Design one bracket for two hand-turned setting screws. One lies flat and shifts a column; the other hangs upright and lifts the workhead. The second is the harder case: about 590 kg, or 5.8 kN, hangs on it during setting.

Datum is the screw's axis and the flat end face of the slideway. A channel 70 mm wide and 60 mm deep opens in that face, with the axis 35 mm from its open side. The face ends there too, and to left and right it is free for 110 mm.

A thrust bearing 51105 (25 x 42 x 11 mm) carries the screw. Its outer side must stand 25 mm from the face, where a lock nut bears on it. The screw is 25.95 mm in diameter below the bearing and has a 38 mm collar inside the channel. A 66 mm dial turns from 24.5 mm outward and needs a mark to be read against. Grease inside, oil mist outside. 60 a year.

The bracket is a plate that bridges the channel and holds the bearing. It measures 134 x 66 x 24 mm. At 24 mm it stays 0.5 mm below the dial, and at 66 mm it stays within the slideway's face.

The bearing sits in a recess 43 mm wide and 10 mm deep, so its outer side stands 1 mm proud for the lock nut. Below it a 26 mm bore passes the screw but not the collar, which limits movement the other way.

That leaves 14 mm of iron under the bearing. As a beam across the 70 mm channel it sees about 2.9 kN x 24 mm = 70 N m, on 3300 mm³ about 21 MPa, which is low for GJL-300.

Two M12 screws stand 52 mm either side of the axis, on solid iron and clear of the dial. The index line is engraved between dial and screw head. At 60 a year, milling from continuous-cast bar saves a pattern.

CAD program (CadQuery, mm):

```python
"""Screw bracket."""

import cadquery as cq

CLEAR = {4: 4.5, 5: 5.5, 6: 6.6, 8: 9, 10: 11, 12: 13.5, 16: 17.5, 20: 22, 24: 26}
TICK = (1.2, 0.3)
HAND_BEARING = 24
DIAL_D = 66
THRUST_BALL_BEARING_BORE = 25  # bore of the shaft washer
THRUST_BALL_BEARING_OD = 42  # outside diameter of the housing washer
THRUST_BALL_BEARING_H = 11  # height
HAND_JOURNAL, THRUST_ROOM, THRUST_TOP = THRUST_BALL_BEARING_BORE + 1, THRUST_BALL_BEARING_OD + 1, HAND_BEARING + 1
THRUST_SEAT = THRUST_TOP - THRUST_BALL_BEARING_H
HAND_BRACKET_SCREWS = (12, [(-52, 0), (52, 0)])  # size, places
DIAL_INDEX = (DIAL_D / 2 + 9, 8)  # outer end, length toward -x
HAND_BRACKET = ((134, DIAL_D), 10)


def make_screw_bracket():
    size, radius = HAND_BRACKET
    screw, places = HAND_BRACKET_SCREWS
    end, long = DIAL_INDEX
    width, depth = TICK

    top = cq.Workplane("XY", origin=(0, 0, HAND_BEARING))
    tick = top.center(end - long / 2, 0).rect(long, width).extrude(-depth)

    return (
        cq.Workplane("XY")
        .box(*size, HAND_BEARING, centered=(True, True, False))
        .edges("|Z")
        .fillet(radius)
        .copyWorkplane(top)
        .cboreHole(HAND_JOURNAL, THRUST_ROOM, HAND_BEARING - THRUST_SEAT)
        .faces("<Z or >Z")
        .edges("%CIRCLE")
        .filter(lambda e: e.radius() > radius + 1)
        .chamfer(0.5)
        .copyWorkplane(top)
        .pushPoints(places)
        .hole(CLEAR[screw])
        .cut(tick)
    )


result = make_screw_bracket()
```
